A glass code disc must turn with a servo motor's shaft at up to 5000 rpm, and this part carries it. Heights start at the rear face of the rear bearing's inner ring, which is 12 mm in the bore and 18.4 outside; a 0.2 mm shim lies on it. The part also has to press that ring against the shaft's shoulder. The shaft's end is 7.99 mm in diameter, reaches to 8.15 and has an M3 thread 7.5 mm deep. The disc, 30 mm across, 1 thick and bored 8.4, lies at 12.45 and is centred to 0.003 mm after fitting. On it sits a ring magnet, 12 × 8 × 3 mm. A 17 mm bore surrounds the first 3.95 mm. Temperatures reach about 85 °C, and 60,000 are needed a year.

Glass bonded to a metal that grows faster is strained at every warm-up. Ferritic stainless steel 430 grows nearly as glass does. The hub is turned from bar, because the disc's face must run true to the bore.

The 8.01 mm bore has 0.02 mm of play on the shaft and is 8.45 deep. It ends 0.5 mm beyond the shaft's tip, so the M3 screw's force goes through the foot into the bearing ring. The foot is 15.5 mm across, enough to bear on the ring and 0.75 mm clear of the 17 mm bore.

The body is 13 mm and gives the disc a flat seat at 12.45. Above it a 7.96 mm nose centres the magnet but leaves the disc 0.22 mm all round, room to shift it while it is being centred. The screw's head sinks into the nose, on a 3 mm web.

The part in FreeCAD (millimetres):

```python
"""Encoder hub. Of ferritic stainless steel, which grows with heat nearly as the glass disc does.

z is the depth behind the motor's mounting face; the rear face of the bearing's inner ring lies at z = 73.35.
"""

import FreeCAD as App
import Part
from FreeCAD import Vector

EDGE = 0.3
GLUE_PLAY = 0.04
TIGHT = 0.01
CLEARANCE = {2: 2.4, 2.5: 2.9, 3: 3.4}
BRACKET_Z = 63.5
REAR_BEARING = (12, 32, 10)  # 6201
BEARING_NIP = 0.15  # the rear outer ring stands proud of its seat, so that a plate can clamp it
STUB_D = 8
HUB_THREAD = 3
SHIM = (16, 0.2)  # outside and thickness, picked to set the optical gap
HUB_D = 13
HUB_FOOT = (15.5, 1.5)  # clamps the rear inner ring: diameter, length
OPTICAL_GAP = 0.2  # from the fixed slit plate up to the disc; more than the rear bearing's end play
HUB_FLOOR = (82, 85)
HUB_SINK_D = 6
DISC = (30, 8.4, 1)  # outside, bore, thickness; the bore stays clear of the hub, so that the pattern can be centred
COUNT_MAGNET = (12, 3)
SLIT_PLATE = (6, 5, 1)
SLIT_Z = 84.6
REAR_BEARING_Z = BRACKET_Z - BEARING_NIP
REAR_SEAT_Z = REAR_BEARING_Z + REAR_BEARING[2]
HUB_Z = REAR_SEAT_Z + SHIM[1]
DISC_Z = SLIT_Z + SLIT_PLATE[2] + OPTICAL_GAP
HUB_END = DISC_Z + DISC[2] + COUNT_MAGNET[1]


def half_section(corners):
    """A face through corners (radius, z), to be revolved about z."""
    points = [Vector(r, 0, z) for r, z in corners]
    return Part.Face(Part.makePolygon(points + points[:1]))


def hub_diameters():
    """The nose under the count magnet, and the bore on the shaft's stub."""
    return STUB_D - GLUE_PLAY, STUB_D + TIGHT


(nose, bore), body, foot, hole = (d / 2 for d in hub_diameters()), HUB_D / 2, HUB_FOOT[0] / 2, CLEARANCE[HUB_THREAD] / 2
profile = [(bore + EDGE, HUB_Z), (foot - EDGE, HUB_Z), (foot, HUB_Z + EDGE), (foot, HUB_Z + HUB_FOOT[1]), (body, HUB_Z + HUB_FOOT[1]), (body, DISC_Z),
           (nose, DISC_Z), (nose, HUB_END - EDGE), (nose - EDGE, HUB_END), (HUB_SINK_D / 2, HUB_END), (HUB_SINK_D / 2, HUB_FLOOR[1]), (hole, HUB_FLOOR[1]), (hole, HUB_FLOOR[0]),
           (bore, HUB_FLOOR[0]), (bore, HUB_Z + EDGE)]
hub = half_section(profile).revolve(Vector(0, 0, 0), Vector(0, 0, 1), 360)

result = hub
Part.show(result)
```
